This open tub is the lower half of a reusable box for 25 wafer frames; 20,000 are needed a year. Heights are from the table, other distances from the middle. The frames, 296 mm round with flats 276 mm apart and up to 2.6 mm thick, stand 6.35 mm apart, centred 151 high. Their cushion lies on a floor at 10.5, flat to 71 and then rising at 44°; its end faces reach 91.3 and its 12 × 1.6 mm tabs 94. The lid rests at 178.5, with a skirt 285.1 × 223.6 mm inside. Its four flaps, 41 mm wide, hang at 79.5 to each side, backs at 109.65 and tails 128 high; each is 1.8 mm thick at its window, 23 mm wide and 4.5 mm high at the ends (3.2 mm between), lower edge at 166, and pulls up with 50 N. The tub carries 200 N, drains static, stacks in 7 mm deep recesses starting at 47.5 and 59, and is washed with alcohol.

The base must guide frames, hold the lid down and survive washing, so it is injection moulded in static-dissipative PP with 2.5 mm walls. The volume pays for a steel mould.

Twenty-six ribs a side form the slots. They reach 6 to 7 mm over the frame's flats and narrow to 0.5 mm at the top as a lead-in. Thinner ribs continue down the slopes, so a tilted frame can't land between slots.

Each flap meets a lug with two 3 mm wide hooks, 25 N on each. Stays 32 mm high tie the hooks to the wall, because PP creeps. A separate tongue between them has a 0.7 mm bead that keeps the flap shut, so the lid's pull doesn't load the spring. Channels 46 mm wide leave a fingertip room behind the tails.

A square catch inside each end wall holds a cushion tab with 0.2 mm play and needs a lifter in the mould. Four hollow feet, 8 mm high, stand on the recess floors and keep the sprue mark off the box below.

CAD program (FreeCAD, mm):

```python
"""Base."""

import math

import FreeCAD as App
import Part
from FreeCAD import Vector

WALL = 2.5
INNER_R = 1  # small blends
LOW_DRAFT = 0.5
DRAFT = 1
FRAME_FLATS = 276
SLOTS, PITCH = 25, 6.35
RIM_Z, TUB_Z, KNEE_Z, FLOOR_Z = 178.5, 75.5, 66, 8
TUB_X = FRAME_FLATS / 2 + 1.25 + WALL  # the slots' floors are 1.1 to 2.5 further apart than the frame's flats
TUB_Y, TUB_R, TUB_EDGE_R = 111, 16, 2
KEEL_X, FLAT_X, FLAT_Y, KEEL_EDGE_R = 131.5, 71.5, 98, 2
FOOT_X, FOOT_Y = 50.5, 62
LATCH_X, CHANNEL_W = 79.5, 46
RIM_LEAD = 0.7
RIB_X, RIB_T, RIB_ROOT, RIB_NECK, RIB_TOP = 131, 1.8, 0.9, 175, 178  # slot ribs
RIB_LEAD, LAND = 5, 0.5  # lead-in and tip of the slot ribs
GUIDE_X, GUIDE_LOW, GUIDE_TOP, GUIDE_T = 93, 47, 102, 0.7  # keel ribs
LUG_W, LUG_T, LUG_Z, LUG_Y, HOOK_T, HOOK_H = 22, 2, 166, 114, 3, 3.5
LUG_ROOT, TONGUE_W, TONGUE_T, TONGUE_NECK, BEAD, LEAD_IN = 101, 14, 2.4, 1.4, 0.7, 40
HOOK_X, STAY_H = (LUG_W - HOOK_T) / 2, 32
LEDGE_Y = 110
GATE_D = 5
GATE_H = 0.6
HINGE_T = 0.35
FLAP_T = 1.8
FLAP_Y = LEDGE_Y - HINGE_T
CUSHION_Y = 91.3
BAR_H = 7.3
TAB_T = 1.6
TAB_Y = 94
CATCH, CATCH_T, CATCH_H, CATCH_PLAY, LOCATOR_X, END_PLAY = 2.5, 1.5, 14, 0.2, 41, 0.4
CATCH_Y, CATCH_Z = TAB_Y - CATCH, TAB_T + CATCH_PLAY
KEEL_SLOPE = math.atan2(KNEE_Z - FLOOR_Z + 0.5, KEEL_X - FLAT_X)
FAR = 400  # through all


def at(x, y, z=0):
    return App.Placement(Vector(x, y, z), App.Rotation())


HALF_TURN = (at(0, 0), App.Placement(Vector(0, 0, 0), App.Rotation(Vector(0, 0, 1), 180)))
BASE_SEAT = at(0, 0, FLOOR_Z + WALL)
LATCHES = [turn * at(x, 0) for turn in HALF_TURN for x in (-LATCH_X, LATCH_X)]


def lean(height, angle=DRAFT):
    return height * math.tan(math.radians(angle))


def both_sides(half):
    """A symmetric outline from its right half."""
    return [*half, *((-x, *rest) for x, *rest in reversed(half))]


def rows(count):
    """Places at the slot pitch, on the right and on the left."""
    return [turn * at(0, (i - (count - 1) / 2) * PITCH) for turn in HALF_TURN for i in range(count)]


def copies(shape, places):
    return [shape.transformed(place.toMatrix()) for place in places]


def outline(corners, normal, inset=0):
    """A closed wire from (point, radius) corners; an inset one needs them anticlockwise about the normal."""
    runs = []
    for i, (point, radius) in enumerate(corners):
        before = (point - corners[i - 1][0]).normalize()
        after = (corners[(i + 1) % len(corners)][0] - point).normalize()
        first, last = normal.cross(before), normal.cross(after)
        middle = (first + last).normalize()
        reach = 1 / middle.dot(first)
        if radius:
            bend = radius if before.cross(after).dot(normal) > 0 else -radius
            centre = point + middle * (bend * reach)
            runs.append([centre + way * (inset - bend) for way in (first, middle, last)])
        else:
            runs.append([point + middle * (inset * reach)])
    edges = []
    for run, following in zip(runs, runs[1:] + runs[:1]):
        if len(run) == 3:
            edges.append(Part.Arc(*run).toShape())
        edges.append(Part.makeLine(run[-1], following[0]))
    return Part.Wire(edges)


def tapered(corners, height, draft):
    """A block that narrows away from a level outline of (point, radius) corners."""
    up = Vector(0, 0, 1)
    end = [(point + up * height, radius) for point, radius in corners]
    return Part.makeLoft([outline(corners, up), outline(end, up, lean(abs(height), draft))], True, True)


def bar(side, width):
    """A side (Y, Z) outline, drawn out along X; a third number rounds that corner."""
    corners = [(Vector(-width / 2, c[0], c[1]), c[2] if len(c) > 2 else 0) for c in side]
    return Part.Face(outline(corners, Vector(1, 0, 0))).extrude(Vector(width, 0, 0))


def blade(front, side):
    """A rib or other block from its front (X, Z) and side (Y, Z) outlines."""
    points = [Vector(x, -FAR, z) for x, z in front]
    part = Part.Face(Part.makePolygon(points + points[:1])).extrude(Vector(0, 2 * FAR, 0))
    return part.common(bar(side, 2 * FAR))


def tray(x, y, radius, z, height, draft=DRAFT):
    """A rounded block that narrows away from level z."""
    corners = [(-x, -y), (x, -y), (x, y), (-x, y)]
    return tapered([(Vector(cx, cy, z), radius) for cx, cy in corners], height, draft)


def gable(half, inset, y, z, draft, edge_r):
    """A rounded outline (x, z, radius) between two drafted end faces that pass through +-y at level z."""
    corners = [(Vector(cx, -FAR, cz), radius) for cx, cz, radius in both_sides(half)]
    part = Part.Face(outline(corners, Vector(0, -1, 0), inset)).extrude(Vector(0, 2 * FAR, 0))
    part = part.common(bar(both_sides([(y - inset - lean(level - z, draft), level) for level in (-FAR, FAR)]), 2 * FAR))
    ends = sorted(part.Faces, key=lambda f: f.CenterOfMass.y)
    mouth = sorted(part.Faces, key=lambda f: f.CenterOfMass.z)[0 if draft > 0 else -1].Edges
    edges = [e for e in ends[0].Edges + ends[-1].Edges if not any(e.isSame(m) for m in mouth)]
    return part.makeFillet(max(edge_r - inset, INNER_R), edges)


def slot_rib(front, foot, neck, tip):
    """A pointed rib on a side wall; it is thinnest at the wall, so that the outside sinks less; draft thickens its root from 0.9 at the neck to 2.7 at the foot"""
    draft = lean(abs(neck - foot), LOW_DRAFT)
    crest, root = RIB_T / 2 + draft + 0.1, RIB_ROOT / 2 + draft - 0.15
    corners = [(RIB_X - 1, -crest), (TUB_X, -root), (TUB_X, root), (RIB_X - 1, crest)]
    rib = tapered([(Vector(x, y, foot), 0) for x, y in corners], tip - foot, LOW_DRAFT)
    return rib.common(blade(front, both_sides([(LAND / 2, tip), (RIB_T / 2 + 0.1, neck), (PITCH / 2, foot)])))


def catch():
    """Inside an end wall: a ramped rib whose square end holds a cushion's tab, between two that locate the cushion"""
    root, stop = FLAT_Y - WALL + 1, CUSHION_Y + END_PLAY
    front = both_sides([(CATCH_T / 2, -1), (CATCH_T / 2 - lean(CATCH_H + 1, LOW_DRAFT), CATCH_H)])
    part = blade(front, [(CATCH_Y, CATCH_Z), (root, CATCH_Z), (root, CATCH_H), (CATCH_Y + lean(1), CATCH_Z + 1)])
    locator = blade(front, [(stop, -1), (root, -1), (root, CATCH_H), (stop + lean(BAR_H), BAR_H)])
    return part.fuse(copies(locator, [at(-LOCATOR_X, 0), at(LOCATOR_X, 0)]))


def meeting_edges(form, tub, keel):
    """The edges below the rim along which the tub and the keel meet."""
    edges = []
    for e in form.Edges:
        point = e.valueAt((e.FirstParameter + e.LastParameter) / 2)
        if point.z < RIM_Z - 1:
            spot = Part.Vertex(point)
            if all(part.distToShape(spot)[0] < 0.01 for part in (tub, keel)):
                edges.append(e)
    return edges


def base_form(inset):
    """The outside of the base or, inset by the wall, its room."""
    top = RIM_Z + inset
    tub = tray(TUB_X - inset, TUB_Y - inset, TUB_R - inset, RIM_Z, TUB_Z + inset - RIM_Z, LOW_DRAFT)
    # latch channels
    half = CHANNEL_W / 2 + inset
    channel = blade(both_sides([(half + lean(RIM_Z, LOW_DRAFT), 0), (half, RIM_Z)]),
                    [(FLAT_Y - 10, 0), (FAR, 0), (FAR, FAR), (FLAT_Y - 10, FAR)])
    tub = tub.cut(copies(channel, LATCHES))
    upright = [e for e in tub.Edges if abs(e.CenterOfMass.y) > FLAT_Y and e.BoundBox.ZLength > TUB_Z
               and abs(e.CenterOfMass.x) < TUB_X - TUB_R - 1]
    bottom = min(tub.Faces, key=lambda f: f.CenterOfMass.z)
    tub = tub.makeFillet(max(TUB_EDGE_R - inset, INNER_R), upright + bottom.Edges)
    # keel on two runners
    keel = gable([(FOOT_X - lean(FLOOR_Z), FLOOR_Z, 1), (FOOT_X, 0, 4), (FLAT_X - lean(FLOOR_Z), 0, 4), (FLAT_X, FLOOR_Z - 0.5, 1),
                  (KEEL_X, KNEE_Z, 8), (KEEL_X + lean(top - KNEE_Z), top, 0)], inset, FLAT_Y, 0, -DRAFT, KEEL_EDGE_R)
    form = tub.fuse(keel).removeSplitter()
    form = form.makeFillet(INNER_R + inset, meeting_edges(form, tub, keel))
    # the runners are cut back to four feet
    gap = bar(both_sides([(FOOT_Y + inset + 0.5, -1), (FOOT_Y + inset, FLOOR_Z + inset)]), 2 * FAR)
    return form.cut(gap).removeSplitter()


def lug_relief():
    """Above a lug the wall leans inward, for the core's steel that forms the lug's top"""
    low, high = LUG_Z + LUG_T, RIM_Z + 1
    wall = FLAT_Y + lean(low) - 0.1
    return blade(both_sides([(LUG_W / 2 + 1, low), (LUG_W / 2 + 2, high)]),
                 [(wall, low), (LUG_Y + 3, low), (LUG_Y + 4, high), (wall - lean(high - low), high)])


def lug():
    """The catch of one flap: two stayed hooks carry the lid, and a springy tongue between them keeps the flap shut."""
    root, sill, nose = LUG_ROOT - 1, FLAP_Y + FLAP_T + 0.1, LUG_Z + LUG_T
    crest, low = sill + BEAD + 0.2, LUG_Z - BEAD
    # the tongue is slit free of the hooks, so that the lid's pull doesn't lift its bead, and tapers to bend evenly
    tongue = bar([(root, LUG_Z - 1.2), (root + 1.2, LUG_Z, 1), (sill, LUG_Z), (sill + BEAD, low), (crest, low),
                  (LUG_Y, low + lean(LUG_Y - crest, LEAD_IN), 1), (LUG_Y, nose), (sill, nose),
                  (FLAP_Y, LUG_Z + TONGUE_NECK, 2), (root, LUG_Z + TONGUE_T)], TONGUE_W)
    hook = bar([(root, LUG_Z), (LEDGE_Y + 0.5, LUG_Z), (sill, LUG_Z + 0.1), (LUG_Y, nose),
                (LUG_Y - 1, LUG_Z + HOOK_H, 1.5), (root, LUG_Z + HOOK_H + 1)], HOOK_T)
    # a stay ties each hook to the wall and backs the flap; it ends above the tail, for the fingertip
    stay = blade(both_sides([(0.6, LUG_Z - STAY_H), (0.6 + lean(STAY_H, LOW_DRAFT), LUG_Z)]),
                 [(root, LUG_Z), (FLAP_Y - 0.1, LUG_Z), (FLAP_Y - 0.4, LUG_Z - STAY_H + 4), (root, LUG_Z - STAY_H)])
    hook = hook.fuse(stay).removeSplitter()
    return tongue.fuse(copies(hook, [at(-HOOK_X, 0), at(HOOK_X, 0)]))


def keel_rib():
    """Carries a slot rib on down the keel's slope, so that a tilted frame is led into its own slot"""
    foot = KNEE_Z - (KEEL_X - GUIDE_X) * math.tan(KEEL_SLOPE) + WALL
    return blade([(GUIDE_X - 0.5, foot), (KEEL_X - WALL, KNEE_Z), (RIB_X + 1, TUB_Z + 2), (RIB_X + 1, GUIDE_TOP), (GUIDE_X, GUIDE_LOW)],
                 both_sides([(GUIDE_T / 2 + lean(GUIDE_TOP - foot, LOW_DRAFT), foot), (GUIDE_T / 2, GUIDE_TOP)]))


base = base_form(0).cut(base_form(WALL))
rim = max(base.Faces, key=lambda f: f.CenterOfMass.z)
base = base.makeChamfer(RIM_LEAD, rim.OuterWire.Edges)

foot, back = TUB_Z + 1.5, TUB_X - 2
rib = slot_rib([(RIB_X, foot), (back, foot), (back, RIB_TOP), (RIB_X + RIB_LEAD, RIB_TOP), (RIB_X + 1, RIB_NECK)], foot, RIB_NECK, RIB_TOP)
rib = rib.fuse(keel_rib()).removeSplitter()
base = base.fuse(copies(rib, rows(SLOTS + 1)))

base = base.cut(copies(lug_relief(), LATCHES))
lugs = copies(lug(), LATCHES)
catches = copies(catch(), [BASE_SEAT * turn for turn in HALF_TURN])
pip = Part.makeCylinder(GATE_D / 2, 2 * GATE_H, Vector(0, 0, FLOOR_Z - GATE_H))  # gate pip
base = base.fuse(lugs + catches + [pip]).removeSplitter()

result = base
Part.show(result)
```
